Design the fixed shaft on which a combat robot's drum turns. It also ties the two nylon side rails together, and every gram counts. Positions are in mm from the robot's centre line, positive to the left.

The shaft goes in from the right. There the rail gives a seat at -38.3, in a recess 14.6 across that reaches the outer face at -43. On the left an M6 nut, 3.2 high, is held in the rail with its near face at 38.3. Two bearings of 8 bore lie at ±25 to ±32. Bushes of 8 bore carry the shaft from -38 to -32.25 and from 32.25 to 36.6, where the left one has a 1.7 thick floor with a 6.4 hole. In between, the drum leaves a 9 mm passage.

A hit puts up to 1.33 kN on one bearing. The shaft is taken out between bouts. Four a year.

A shoulder bolt does both jobs: its head pulls on the right rail, and its thread on the nut in the left one. The 7.98 mm journal slides through bearings and bushes. Its shoulder at 36.6 clamps the left bush's floor against the nut.

It is turned from 7075. A bore of 5.1 mm, 58 mm deep from the head, saves another 3.3 g. The worst place is then the hollow right end, where 1,330 N act 6.6 mm from the middle of the bush: 8,780 N mm / 41.6 mm³ = 211 MPa, against a yield of about 480. The bore stops at 16.7, so the left end, with its smaller thread, stays solid.

The head is 14 mm across and 3 mm high, and lies 1.7 mm below the rail's face. Its 5 mm hexagon is broached into the mouth of the bore, so only the corners hold the key. That is enough for a screw kept by thread lock, but not for a heavy hand. A relief of 4.6 mm ends the M6 thread at the shoulder.

The part in build123d (millimetres):

```python
"""Drum shaft. A shoulder bolt that goes in through the right rail, and ties it to the nut in the left one.."""

from build123d import *

UNDER_TOP = (Align.CENTER, Align.CENTER, Align.MAX)
DRUM_SHAFT_D, DRUM_SHAFT_BORE = 7.98, (5.1, 58)
SHAFT_SEAT_Y = 38.3  # where head and nut bear on the rails
SHAFT_HEAD, SHAFT_KEY = (14, 3), (5, 3)
SHAFT_THREAD, SHAFT_RELIEF = 6, (4.6, 1.5)
SHAFT_NUT = (14, 3.2)  # flats, height
BUSH_FLOOR = 1.7


def under(at, z):
    """A place on a face that looks down."""
    return Pos(at[0], at[1], z) * Rot(180, 0, 0)


def outline(points, plane=Plane.XZ):
    with BuildSketch(plane) as sketch:
        with BuildLine():
            Polyline(*points, close=True)
        make_face()
    return sketch.sketch


def turned(points, mode=Mode.ADD):
    """A body of revolution about Z through points (r, z)."""
    revolve(outline(points), Axis.Z, mode=mode)


def blind_hole(d, depth):
    Cylinder(d / 2, depth, align=UNDER_TOP, mode=Mode.SUBTRACT)


def hex_socket(z, key, depth):
    with BuildSketch(Plane.XY.offset(z)) as socket:
        RegularPolygon(key / 2, 6, major_radius=False)
    extrude(socket.sketch, amount=-depth, mode=Mode.SUBTRACT)


journal, head, core, crest = DRUM_SHAFT_D / 2, SHAFT_HEAD[0] / 2, SHAFT_RELIEF[0] / 2, SHAFT_THREAD / 2
top, shoulder, end = -SHAFT_SEAT_Y - SHAFT_HEAD[1], SHAFT_SEAT_Y - BUSH_FLOOR, SHAFT_SEAT_Y + SHAFT_NUT[1]
with BuildPart() as shaft:
    turned([(0, top), (head - 0.4, top), (head, top + 0.4), (head, -SHAFT_SEAT_Y), (journal, -SHAFT_SEAT_Y), (journal, shoulder - 0.4), (journal - 0.4, shoulder),
            (core, shoulder), (core, shoulder + SHAFT_RELIEF[1]), (crest, shoulder + SHAFT_RELIEF[1]), (crest, end - 0.6), (crest - 0.6, end), (0, end)])
    with Locations(under((0, 0), top)):
        blind_hole(*DRUM_SHAFT_BORE)
    hex_socket(top + SHAFT_KEY[1], *SHAFT_KEY)

result = shaft.part
```
